A connector for shock valves needs its rubber face seal to move back with the valve as it screws in. This part carries the seal. Depths run inward from the connector nut's inner shoulder, where the part rests.

- Nut: 9.8 mm bore behind a 7.75 mm threaded opening.
- Cup: 8 mm bore, starting at 4.2 mm, with a floor at 9.4 mm. The part slides 1.6 mm and stops there.
- Valve rim: flat from 5.3 to 6.9 mm across. At the stop it must rest on metal, with the seal squeezed 20%.
- Face seal: 2 mm thick, 6.6 mm across, with a 7.2 mm foot 0.8 mm high.
- Sliding ring: 6 x 1 O-ring.
- Spring: 4.6 mm outside, 7.0 mm long at rest, standing on the cup's floor.
- A 2.5 mm pin passes through, with air around it at 20.7 bar.
- Hand tightening: up to 285 N.
- 50,000 a year.

The squeeze is set by metal, not by the rider's grip. The seal's recess is 1.6 mm deep, so 0.4 mm of the 2 mm seal stands proud. When the rim has pushed that in, it lands on the carrier's face. It bears on a ring from 6.4 to 6.9 mm, where 285 N makes 55 MPa, which brass bears.

The recess is 6.4 mm at its mouth and grips the 6.6 mm seal. It widens to 7.4 mm behind, and the foot lies there so that the air cannot push the seal out.

A 9.6 mm flange, 2.4 mm thick, rests on the nut's shoulder. The 7.9 mm body slides in the cup. Its overall length of 7.8 mm leaves the 1.6 mm of travel. The ring's groove is 6.3 mm across, for a 15% squeeze that still slides.

From behind, a 4.8 mm pocket holds the spring at its 7.0 mm. A 3.6 mm hole passes pin and air.

It is turned from brass in two chuckings, with the recess undercut from the front.

CAD program (OpenSCAD, mm):

```openscad
// Seal carrier.

$fn = 96;

RELIEF_W = 1.5;
// the body's clearance in the cup's bore, and its length from the ring's groove to its inner end
SEAL_PLAY = 0.1;
SEAL_LAND = 0.8;
CUP_D = 9.7;
CUP_BORE = 8;
SEAL_L = 2;
SEAL_FOOT_L = 0.8;
// at 20% squeeze the 8V1 rim, 6.9 across, lands on the carrier's face
SEAL_PROUD = 0.4;
RECESS_D = 6.4;
RECESS_GROOVE_D = 7.4;
CARRIER_L = 7.8;
CARRIER_FLANGE_L = 2.4;
CARRIER_GROOVE_D = 6.3;
CARRIER_POCKET_D = 4.8;
CARRIER_HOLE = 3.6;
CHAMFER = 0.3;
RECESS_L = SEAL_L - SEAL_PROUD;
CARRIER_GROOVE_Z = CARRIER_L - SEAL_LAND - RELIEF_W;
eps = 0.01;

// Turned piece of rounds [diameter, to z], one after the other from z.
module steps(z, rounds) {
    last = len(rounds) - 1;
    rotate_extrude()
        polygon([
            [0, z],
            for (i = [0 : last]) each [
                [rounds[i][0] / 2, i == 0 ? z : rounds[i - 1][1]],
                [rounds[i][0] / 2, rounds[i][1]]
            ],
            [0, rounds[last][1]]
        ]);
}

// Outside of the carrier, chamfered at both ends.
module blank() {
    flange_r = (CUP_D - SEAL_PLAY) / 2;
    body_r = (CUP_BORE - SEAL_PLAY) / 2;
    groove_r = CARRIER_GROOVE_D / 2;
    rotate_extrude()
        polygon([
            [0, 0],
            [flange_r - CHAMFER, 0],
            [flange_r, CHAMFER],
            [flange_r, CARRIER_FLANGE_L],
            [body_r, CARRIER_FLANGE_L],
            [body_r, CARRIER_GROOVE_Z],
            [groove_r, CARRIER_GROOVE_Z],
            [groove_r, CARRIER_GROOVE_Z + RELIEF_W],
            [body_r, CARRIER_GROOVE_Z + RELIEF_W],
            [body_r, CARRIER_L - CHAMFER],
            [body_r - CHAMFER, CARRIER_L],
            [0, CARRIER_L]
        ]);
}

module carrier() {
    difference() {
        blank();
        steps(-eps, [
            [RECESS_D, RECESS_L - SEAL_FOOT_L],
            [RECESS_GROOVE_D, RECESS_L],
            [CARRIER_HOLE, CARRIER_FLANGE_L],
            [CARRIER_POCKET_D, CARRIER_L + eps]
        ]);
    }
}

carrier();
```
